A cooled vial tray turns on this pan, which must chill it, carry it and catch its condensate. Held at 1 °C in a 25 °C room; 400 a year.

Datum: spindle axis, on top of the cold blocks; y runs rearward.
- Four cold blocks, 44 x 62, centred at x ±74, y ±42. Each has two M3 threads, 12 either side of centre in x.
- Tray: flat aluminium disc, radius 120, underside at z 12, sliding on the pan at 15 rpm. Loaded weight 30 N, plus 60 N of needle thrust at radius 111 or less.
- Spindle 12 mm. Its hub has a skirt of 26 mm bore, from z 12.5 up to a ceiling at z 20.
- Tray covers, radius 126, hang down to z 29. A deck lies at z 32, its side walls 136 from the axis.
- Drain nipple M8 at x -14.5, y -121.5, from below.
- Temperature sensor, M3, underneath at x -68, y 0.
- If the drain blocks, water must not reach the spindle's bearings.

The tray is cooled by touch, so the pan gives it a broad flat land from radius 40 to 118, turned at z 12. Needle thrust at 111 falls inside it. A PTFE coat lets the disc slide.

Walls, islands and a sloping floor suit a casting: milling would start from about 5 kg of plate. A356 is sand cast with its land down, then turned on both sides.

Water collects in a moat inside the land and a gutter outside it. A 10 mm channel through the front of the land joins them, and their common floor falls 1° to the M8 outlet.

A collar with a 13 mm bore rises to z 19 inside the hub's skirt, so drips cannot run down the spindle. If the outlet blocks, an 8 mm hole in the wall spills 9 mm below the collar's top.

Eight screw heads are sunk 4 deep, clear of the disc. The wall is 3.5 thick and 28 high, 1 under the covers.

CAD program (build123d, mm):

```python
"""Cold pan. x and y are counted from the spindle axis, but z from 93 below the brief's datum: the pan's underside is at z 93.
Cold blocks, sensor and drain are first placed with y from 149 in front of the axis; TRAY_Y is then taken off."""

import math
from typing import NamedTuple
from build123d import *

UP = (0, 0, 1)
DOWN = (0, 0, -1)
LEFT = (-1, 0, 0)
FRONT = (0, -1, 0)
STANDING = (Align.CENTER, Align.CENTER, Align.MIN)
PITCH = {2: 0.4, 2.5: 0.45, 3: 0.5, 4: 0.7, 5: 0.8, 6: 1, 8: 1.25}
CLEARANCE = {2: 2.4, 2.2: 2.7, 2.5: 2.9, 2.9: 3.3, 3: 3.4, 4: 4.5, 6: 6.6}


def ring(r, angles, centre=(0, 0), z=0):
    return [(centre[0] + r * math.cos(math.radians(a)), centre[1] + r * math.sin(math.radians(a)), z) for a in angles]


def facing(point, way, x_dir=None):
    return Plane(point, x_dir=x_dir, z_dir=way).location


BARB_X = 14.5
DRAFT = 0.6
TRAY_Y = 149
CARRIER_TOP = 109
CARRIER_T = 4
CARRIER_LOW = CARRIER_TOP - CARRIER_T
HUB_SEAT = 113
SINK_X = 74
ELEMENT_Y = 42
ELEMENTS = [Pos(s * SINK_X, TRAY_Y + e * ELEMENT_Y, 0) * Rot(0, 0, 90 + 90 * e) for s in (-1, 1) for e in (-1, 1)]
PAN_LOW, PAN_T, PAN_R, PAN_RIM, PAN_HOLE = 93, 3.5, 127, 121, 13
PAN_LAND, PAN_CHANNEL, PAN_COLLAR, PAN_COLLAR_TOP = (40, 118), 10, 21, HUB_SEAT - 1  # the carrier lies on the land
PAN_FLOOR, PAN_FALL, PAN_STOCK, PAN_DRAFT = 100.5, 1, 2.5, 2  # the floor's height at the axis, and its fall to the front in degrees
PAN_DRAIN, OVERFLOW, OVERFLOW_Z, OVERFLOW_D = (-BARB_X, 27.5), 290, 107, 8
THERMISTOR = facing((6 - SINK_X, TRAY_Y, PAN_LOW), DOWN, LEFT)


class Screws(NamedTuple):
    """Like screws: where their heads bear and which way they point, in the frames of the pieces that take them.
    grip is what lies between head and clinch nut, where the thread is in sheet."""
    kind: str
    d: float
    length: float
    way: tuple
    at: list
    frames: list = [Location()]
    grip: float = 0

    @property
    def name(self):
        return f"{self.kind} {'' if self.kind == 'Tapping screw' else 'M'}{self.d:g}x{self.length:g}"


PAN = "Pan screw"
CAP = "Cap screw"
PAN_SCREWS = Screws(CAP, 3, 16, DOWN, [(s * 12, 0, CARRIER_LOW - 4) for s in (-1, 1)], ELEMENTS)  # into blind holes, with sealant under the heads
THERMISTOR_SCREW = Screws(PAN, 3, 6, DOWN, [(0, 0, 1)], [THERMISTOR])


def rods(points, way, d, length, mode=Mode.ADD):
    with Locations(*[facing(p, way) for p in points]):
        Cylinder(d / 2, length, align=STANDING, mode=mode)


def holes(points, way, d, depth):
    rods(points, way, d, depth, Mode.SUBTRACT)


def cones(points, way, d0, d1, length, mode=Mode.ADD):
    with Locations(*[facing(p, way) for p in points]):
        Cone(d0 / 2, d1 / 2, length, align=STANDING, mode=mode)


def bores(row, frames, d, depth):
    """A hole along each screw: in the row's own frame, or in each of the frames given."""
    with Locations(*[f * facing(p, row.way) for f in frames or [Location()] for p in row.at]):
        Cylinder(d / 2, depth, align=STANDING, mode=Mode.SUBTRACT)


def clear(row, frames=None):
    bores(row, frames, CLEARANCE[row.d], row.length)


def tap(row, frames=None, depth=None):
    """Tapped to 2 pitches past the screw's tip and drilled 3 deeper; or right through, if a depth is given."""
    pitch = PITCH[row.d]
    bores(row, frames, row.d, depth or row.length + 2 * pitch)
    if not depth:
        bores(row, frames, row.d - pitch, row.length + 5 * pitch)


def outline(plane, points, radii=None):
    """A polygon on a plane; radii rounds the corners of those numbers, or all."""
    with BuildSketch() as shape:
        Polygon(*points, align=None)
        for k, r in (radii if isinstance(radii, dict) else dict.fromkeys(range(len(points)), radii) if radii else {}).items():
            fillet(shape.vertices().sort_by_distance(points[k])[0], r)
    return plane * shape.sketch


def level(z):
    return Plane.XY.offset(z)


def falling(point, way, angle):
    """The plane of a floor through this point, which falls that way."""
    return Plane(point, x_dir=Vector(UP).cross(Vector(way)), z_dir=Vector(UP) + Vector(way) * slope(1, angle))


def turned(points, radii=None, mode=Mode.ADD):
    revolve(outline(Plane.XZ, points, radii), Axis.Z, mode=mode)


def slope(height, angle=DRAFT):
    return height * math.tan(math.radians(angle))


FROM_TRAY = Pos(0, -TRAY_Y, 0)


def pan_casting():
    """A moat round the collar, a channel through the land and a gutter round it have one floor, which falls to the outlet."""
    low, land, collar, outer = PAN_LOW - PAN_STOCK, CARRIER_LOW + PAN_STOCK, PAN_COLLAR_TOP + PAN_STOCK, PAN_R + PAN_T + 2
    lean = lambda z: slope(z - low, PAN_DRAFT)
    with BuildPart() as islands:
        with BuildSketch(level(land)) as plan:
            Circle(PAN_LAND[1])
            Circle(PAN_LAND[0], mode=Mode.SUBTRACT)
            with Locations((0, -PAN_R / 2)):
                Rectangle(PAN_CHANNEL, PAN_R, mode=Mode.SUBTRACT)
            fillet(plan.vertices(), 4)
        extrude(amount=low - land, taper=-PAN_DRAFT)
        cones([(0, 0, collar)], DOWN, PAN_COLLAR, PAN_COLLAR + 2 * lean(collar), collar - low)
    with BuildPart() as room:
        cones([(0, 0, PAN_RIM)], DOWN, 2 * PAN_R, 2 * (PAN_R - lean(PAN_RIM)), PAN_RIM - low)
        add(islands.part, mode=Mode.SUBTRACT)
        split(bisect_by=falling((0, 0, PAN_FLOOR), FRONT, PAN_FALL))
        fillet(room.faces().sort_by(Axis.Z)[0].edges(), 3)
    with BuildPart() as casting:
        cones([(0, 0, low)], UP, 2 * outer, 2 * (outer - slope(PAN_RIM - low, 1)), PAN_RIM - low)
        add(room.part, mode=Mode.SUBTRACT)
    return casting.part


frames = [FROM_TRAY * f for f in ELEMENTS]
with BuildPart() as pan:
    add(pan_casting())
    rods([(0, 0, PAN_LOW)], UP, 2 * (PAN_R + PAN_T), PAN_RIM - PAN_LOW, Mode.INTERSECT)
    turned([(PAN_LAND[0] / 2, CARRIER_LOW), (PAN_LAND[1] + 4, CARRIER_LOW), (PAN_LAND[1] + 4, PAN_RIM), (PAN_LAND[0] / 2, PAN_RIM)], mode=Mode.SUBTRACT)
    holes([(0, 0, PAN_COLLAR_TOP)], UP, PAN_LAND[0], PAN_RIM - PAN_COLLAR_TOP)
    holes([(0, 0, PAN_LOW)], UP, PAN_HOLE, PAN_RIM - PAN_LOW)
    clear(PAN_SCREWS, frames)
    holes([(f * Pos(p)).position for f in frames for p in PAN_SCREWS.at], UP, 6.5, 4)
    tap(THERMISTOR_SCREW, [FROM_TRAY * THERMISTOR])
    holes([(PAN_DRAIN[0], PAN_DRAIN[1] - TRAY_Y, PAN_LOW)], UP, 8, CARRIER_LOW - PAN_LOW)
    holes(ring(PAN_R + PAN_T, [OVERFLOW], z=OVERFLOW_Z), ring(-1, [OVERFLOW])[0], OVERFLOW_D, PAN_T + 3)  # spills 9 under the collar's top, should the hose be stopped

result = pan.part
```
